- Fixed axle for one driven wheel of an electric load mover. Distances run outward from the inner wall's motor-side face.
- Inner wall: 0 to 15, bore 35; a nut's spigot fills the first 3.
- Two bearing inner rings, bore 35, at 25.5 to 48.5 and 163.5 to 186.5, with loose spacers between and inboard. An M12 x 230 bolt on its axis must clamp this stack against the inner wall.
- A seal for a 45 mm shaft runs at 188 to 196.
- Outer wall: 199 to 211, bore 45.25; it must take no side thrust. A 3 mm washer under the bolt's head lies flush in it.
- Loads: 42.5 kN up at 138.5, 38 kN up at 41 from gears, and 41 kN inward, 65 below the axle.
- It goes in from outside, through spacers that may hang 0.8 off centre.
- Grease inside, shop dust outside. 1,200 a year.

The axle bends most at the inner bearing, near the gears. With the side thrust, the inner wall reacts with 60 kN about 28 mm away, or 1.68 kN m. A 35 mm shank with a 13.5 mm bore for the bolt has a section modulus of 4,100 mm³, so it sees 410 MPa. 42CrMo4 bar, bought tempered, yields at about 650 and needs no heat treatment for strength. The seal's track does need it: the tempered bar has about 30 HRC, and a lip seal with dust outside wants 55. So the head is induction-hardened to 55 HRC under the seal, about 1 mm deep, ahead of grinding.

The shank is 34.96 mm, so the rings slide on. At 186.5 it steps up to a 45 mm head, which does three jobs: its shoulder clamps the last ring, the seal runs on it, and it slides in the outer wall. Sliding keeps side thrust out of that wall.

The axle is 204.5 mm long and starts at 3.5, so it stops 0.5 short of the nut and the bolt clamps the stack, not the axle's end. A 2 mm chamfer on the nose picks up the hanging spacers. Shank and head are ground, and the bore is drilled from both ends. The corner where the shank meets the head has a 1 mm radius, as a grinding wheel cannot leave it sharp and a crack could start from a sharp one; the ring's own 1.5 mm corner clears that.

CAD program (FreeCAD, mm):

```python
"""Wheel axle. Its bolt clamps head, inner rings and spacers to the inner wall. The head slides in the side wall, which so takes no side thrust.

Drawn along z, which points outboard from the axle's inner end, 3.5 from the inner wall's motor-side face. BAY_X and WHEEL_X count from the machine's middle. It draws out sideways"""

import math

import FreeCAD as App
import Part
from FreeCAD import Vector

LEAD_IN = 0.5  # chamfer on seats and shaft ends
CLEAR = {3: 3.4, 4: 4.5, 5: 5.5, 6: 6.6, 8: 9, 10: 11, 12: 13.5}  # clearance holes
WIDTH = 690
BAY_X = 134  # half the motor bay
WHEEL_W = 115
WHEEL_X = 215  # inner face
WHEEL_SEAL = (45, 8)  # on the shaft, width
BEARING_SUNK = 9.5  # behind its seal
AXLE_D = 35
AXLE_PLAY = 0.04  # f6: the inner rings stand still and slide on
AXLE_NOSE = 2  # picks up spacers and rings
AXLE_FILLET = 1  # at the head; the ring's own corner of 1.5 clears it
AXLE_PROUD = 0.5  # gap to the nut, so that the bolt clamps the stack and not the axle's end
AXLE_WASHER_T = 3  # flush in the side wall
NUT_SPIGOT = 3

AXLE_END = BAY_X + NUT_SPIGOT + AXLE_PROUD
AXLE_SHANK = WHEEL_X + WHEEL_W - BEARING_SUNK - AXLE_END
SHORT_AXLE = WIDTH / 2 - AXLE_WASHER_T - AXLE_END

d = AXLE_D - AXLE_PLAY
r = d / 2
head_r = WHEEL_SEAL[0] / 2
bore_r = CLEAR[12] / 2

# half section in the XZ plane, from the fillet's head end round to its shank end
outline = Part.makePolygon([
    Vector(r + AXLE_FILLET, 0, AXLE_SHANK),
    Vector(head_r - LEAD_IN, 0, AXLE_SHANK),
    Vector(head_r, 0, AXLE_SHANK + LEAD_IN),  # induction-hardened to 55 HRC under the seal, 1 deep, then ground
    Vector(head_r, 0, SHORT_AXLE),
    Vector(bore_r, 0, SHORT_AXLE),
    Vector(bore_r, 0, 0),
    Vector(r - AXLE_NOSE, 0, 0),
    Vector(r, 0, AXLE_NOSE),
    Vector(r, 0, AXLE_SHANK - AXLE_FILLET),
])
k = AXLE_FILLET * (1 - math.sqrt(0.5))
fillet = Part.Arc(
    Vector(r, 0, AXLE_SHANK - AXLE_FILLET),
    Vector(r + k, 0, AXLE_SHANK - k),
    Vector(r + AXLE_FILLET, 0, AXLE_SHANK),
).toShape()
profile = Part.Face(Part.Wire(outline.Edges + [fillet]))

result = profile.revolve(Vector(0, 0, 0), Vector(0, 0, 1), 360)
Part.show(result)
```
